Four screws hold each leg of a spraying drone, and also tie the body's plastic frame down on an aluminium beam. This part receives them inside the closed body.

- Datum: middle of the screw pattern, on the frame's flat roof over the beam; x outboard, y away from the aircraft's centre.
- Screws: M4, from below, at (±10, ±20). They stand 5.9 mm above the roof.
- The roof is 3 mm glass-filled nylon. It is free from x = -22 to 20 and from y = -28 to 42.
- A 9 mm round boss rises through this area at (11, -5) on the front legs.
- Load: at full thrust the two screws at y = 20 pull about 1.5 kN each.
- The leg's mount must be changeable from below with the body shut.
- 12,000 a year, for damp air with traces of fertiliser.

With the body shut nobody can hold a nut, so the threads belong in the part itself. One plate with four tapped M4 holes also spreads the pull over the nylon, where four separate nuts would press with nearly 60 MPa.

I cut it by laser from 6.35 mm 6061-T6. The screws then engage over 5.9 mm, about one and a half diameters, and don't stand proud. The plate is 36 mm wide and runs from y = -27 to 41, so it uses nearly all of the flat roof. The longer end lies beyond the screws that pull hardest.

A notch from x = 5 outward, 22 mm long, clears the boss by 1.5 mm. The rear legs don't need it, but one shape serves all four. Holes are drilled and tapped in a jig, and the plate is anodised against the fertiliser.

The plate is bedded in sealant on the roof before the body is shut. Without that it would lie loose as soon as a leg's four screws are out, and nobody could reach in to line it up again. The sealant also keeps damp from coming up through the screw holes.

CAD program (CadQuery, mm):

```python
"""Nut plate."""

import cadquery as cq

LEG_BOLTS = [(x, y) for x in (-10, 10) for y in (-20, 20)]

# Each corner: x, y and its radius
NUT_PLATE = [(-18, -27, 3), (18, -27, 3), (18, -11, 2), (5, -11, 3), (5, 11, 3), (18, 11, 2), (18, 41, 3), (-18, 41, 3)]  # the notch clears a cover boss
NUT_PLATE_T = 6.35
hole = 4

# Takes the four M4 bolts of a leg and holds the frame down on the beam
plate = cq.Workplane("XY").polyline([(x, y) for x, y, _ in NUT_PLATE]).close().extrude(NUT_PLATE_T)
for x, y, radius in NUT_PLATE:
    corner = cq.selectors.NearestToPointSelector((x, y, NUT_PLATE_T / 2))
    plate = plate.edges("|Z").edges(corner).fillet(radius)

plate = plate.faces(">Z").workplane(origin=(0, 0, NUT_PLATE_T)).pushPoints(LEG_BOLTS).hole(hole)

result = plate
```
